A 50 mm stack of these sheets forms the 12-tooth core of a 14-pole outer-rotor motor that runs at up to 6,720 rpm; the maker builds 3,000 motors a year. The stack is bonded on a 16.97 mm post whose 2 mm key reaches 9.29 mm from the axis, and it faces magnets on a 42.4 mm circle, each 7.8 mm wide and giving about 0.77 T, across 0.4 mm of resin, 0.4 mm of water and another 0.4 mm of resin. Every tooth carries seven turns of 1.14 mm enamelled wire in one layer, laid by hand through the slot mouth, over an insulating coat of 0.15 mm; resin later seals the whole core from the sea.

The field alternates at 7 × 112 = 784 Hz, so the sheet is thin: 0.35 mm M270-35A with bonding varnish, 143 to a stack. That makes 429,000 a year, which pays for a progressive die.

The three 0.4 mm layers fix the outside at 40 mm. Seven turns fill the tooth from slot floor to shoe. At the floor, neighbouring coils lie 1.21 mm centre to centre with 1.14 mm wire, so the tooth can hardly grow beyond its 3.2 mm. If one magnet's whole flux entered it, it would carry 0.77 × 7.8/3.2 = 1.9 T, close to saturation; I accept that. The yoke is 2.1 mm and carries half that flux, at 1.4 T. Between the keyway's corners and the slots beside it, only 1.4 mm is left, and the same flux would make 0.77 × 3.9/1.4 = 2.1 T there. These two short necks saturate and cost one tooth in twelve a few per cent of its flux; I accept that too.

The slot mouth is 2 mm, or 1.7 mm when coated, and passes the wire. The bore has 0 to +0.07 mm of tolerance for the bond, and the keyway clears the key's top by 0.1 mm.

CAD program (CadQuery, mm):

```python
"""Stator lamination."""

import math
import cadquery as cq

SLOTS = 12
SHEET = 0.35
CORE_D = 40
CORE_BORE = 17
TOOTH_W, SLOT_FLOOR, SHOE_UNDERSIDE, SLOT_MOUTH = 3.2, 10.6, 18.9, 2
SLOT_R, SHOE_R = 0.4, 0.2
CORE_KEYWAY_W, CORE_KEYWAY_TO = 2.1, 9.4
POTTED_D = 40.8
SLOT_PITCH = 360 / SLOTS


def slot_corners():
    """(x, y, radius) round a slot that opens along +X."""
    half = math.radians(SLOT_PITCH / 2)
    floor, flank, shoe, mouth = SLOT_FLOOR, TOOTH_W / 2, SHOE_UNDERSIDE, SLOT_MOUTH / 2
    upper = [
        (floor, floor * math.tan(half) - flank / math.cos(half), SLOT_R),
        (shoe * math.cos(half) + flank * math.sin(half), shoe * math.sin(half) - flank * math.cos(half), SLOT_R),
        (shoe / math.cos(half) - mouth * math.tan(half), mouth, SHOE_R),
        (POTTED_D / 2, mouth, 0),
    ]
    return [(x, -y, r) for x, y, r in upper] + upper[::-1]


def core():
    """The toothed disc, with one tooth along +Y."""
    slot = cq.Workplane("XY").polyline([corner[:2] for corner in slot_corners()]).close().extrude(SHEET)
    for x, y, radius in slot_corners():
        if radius:
            slot = slot.edges(cq.selectors.NearestToPointSelector((x, y, SHEET / 2))).fillet(radius)

    disc = cq.Workplane("XY").circle(CORE_D / 2).extrude(SHEET)
    for i in range(SLOTS):
        disc = disc.cut(slot.rotate((0, 0, 0), (0, 0, 1), (i + 0.5) * SLOT_PITCH))
    return disc


bore = cq.Workplane("XY").circle(CORE_BORE / 2).extrude(SHEET)
keyway = (
    cq.Workplane("XY")
    .box(CORE_KEYWAY_W, CORE_KEYWAY_TO, SHEET, centered=(True, False, False))
    .edges("|Z")
    .fillet(SHOE_R)
)

result = core().cut(bore).cut(keyway)
```
